Three AA cells lie side by side in a toy's battery bay, and at each end one part joins the plus pole of a cell to the minus pole of its neighbour. The cell axes are 14.6 mm apart and 7.2 mm above the bay's floor, which is 1.5 mm thick. Flanking the first cell, the floor has two slots, 1.85 mm wide, whose outer edges lie 5.15 mm from that cell's axis. The part slides in from the open side, in a gap about 1 mm deep, where a rib behind each pole leaves a flat plate only 0.55 mm, and must stay there without tools. A conical spring with a 7 mm foot will be soldered on at the minus pole and presses with 3.5 N. The current is 0.6 A, or 1.3 A with the motor stalled. 400,000 a year.

Separate springs press the cells, so the contact itself can be a flat plate. It is stamped from 0.35 mm phosphor bronze, which conducts, solders and springs, and nickel-plated against corrosion.

The plate is 24.8 mm long and stands on the bay's floor. At each cell axis a dimple, 0.4 mm high, gives the plus pip a definite place to touch, or lies inside the foot of the spring.

Two prongs, 1.4 mm wide, pass through the floor and catch under it with barbs. To pass the slot a barb must move in by 0.3 mm. If the prong sprang only from the floor it would bend for good, so slits beside it run up into the plate and free 11.8 mm of length: 1.5 × 1.4 × 0.3 / 11.8² = 0.45% strain, about the elastic limit of hard bronze.

The part in build123d (millimetres):

```python
"""Bridge contact."""

from math import radians, tan
from build123d import *

PLATE = 1.5
CELL_D = 14.3
CELL_PITCH = 14.6
BAY_X = -6.5
STRIP, CONTACT_HALF, CONTACT_BACK, DIMPLE_D, DIMPLE_HIGH = 0.35, 5.1, -5.2, 3.0, 0.4
PRONG_W, PRONG_SLIT, PRONG_ROOT, PRONG_BARB, PRONG_OUT = 1.4, 0.6, -3.0, 0.35, 3.2
CELL_X = BAY_X - CELL_D / 2 - 0.05
Z = Vector(0, 0, 1)
ADD = Mode.ADD
CUT = Mode.SUBTRACT
ON_BASE = (Align.CENTER, Align.CENTER, Align.MIN)


def slope(angle):
    return tan(radians(angle))


def rod(at, way, d, length, draft=0.0, mode=ADD):
    """A peg, boss or hole that starts with diameter d and narrows by its draft."""
    with Locations(Plane(origin=at, z_dir=way)):
        if draft:
            Cone(d / 2, d / 2 - length * slope(draft), length, align=ON_BASE, mode=mode)
        else:
            Cylinder(d / 2, length, align=ON_BASE, mode=mode)


def outline(points, plane=Plane.XY, corner=0.0):
    if sum(a[0] * b[1] - b[0] * a[1] for a, b in zip(points, [*points[1:], points[0]])) < 0:
        points = points[::-1]
    with BuildSketch(plane) as sketch:
        Polygon(*points, align=None)
        if corner:
            fillet(sketch.vertices(), corner)
    return sketch.sketch


def prism(points, plane, depth, draft=0.0, corner=0.0, both=False, mode=ADD):
    extrude(outline(points, plane, corner), depth, taper=draft, both=both, mode=mode)


def contact_flat(cells):
    """Outline of a contact, and the axes of its cells; x runs toward the bay's floor. Two barbed prongs flank the first cell."""
    rows = [(k - (cells - 1) / 2) * CELL_PITCH for k in range(cells)]
    floor, half, inner = BAY_X - CELL_X, CONTACT_HALF, CONTACT_HALF - PRONG_W
    catch, tip = floor + PLATE + 0.1, floor + PLATE + PRONG_OUT
    prong = [(catch, half), (catch, half + PRONG_BARB), (tip, half - 0.2), (tip, inner), (PRONG_ROOT, inner), (PRONG_ROOT, inner - PRONG_SLIT),
             (floor, inner - PRONG_SLIT)]
    points = [(CONTACT_BACK, rows[0] - half), *((x, rows[0] - y) for x, y in prong), *((x, rows[0] + y) for x, y in prong[::-1])]
    if cells > 1:
        points += [(PRONG_ROOT, rows[0] + half), (PRONG_ROOT, rows[0] + half + PRONG_SLIT), (floor, rows[0] + half + PRONG_SLIT), (floor, rows[-1] + half)]
    return points + [(CONTACT_BACK, rows[-1] + half)], rows


cells = 2

points, rows = contact_flat(cells)
with BuildPart() as strip:
    prism(points, Plane.XY, STRIP)
    for row in rows:
        for z, mode in ((STRIP, ADD), (0, CUT)):
            rod((0, row, z), Z, DIMPLE_D + 2 * DIMPLE_HIGH, DIMPLE_HIGH, 45, mode=mode)

result = strip.part
```
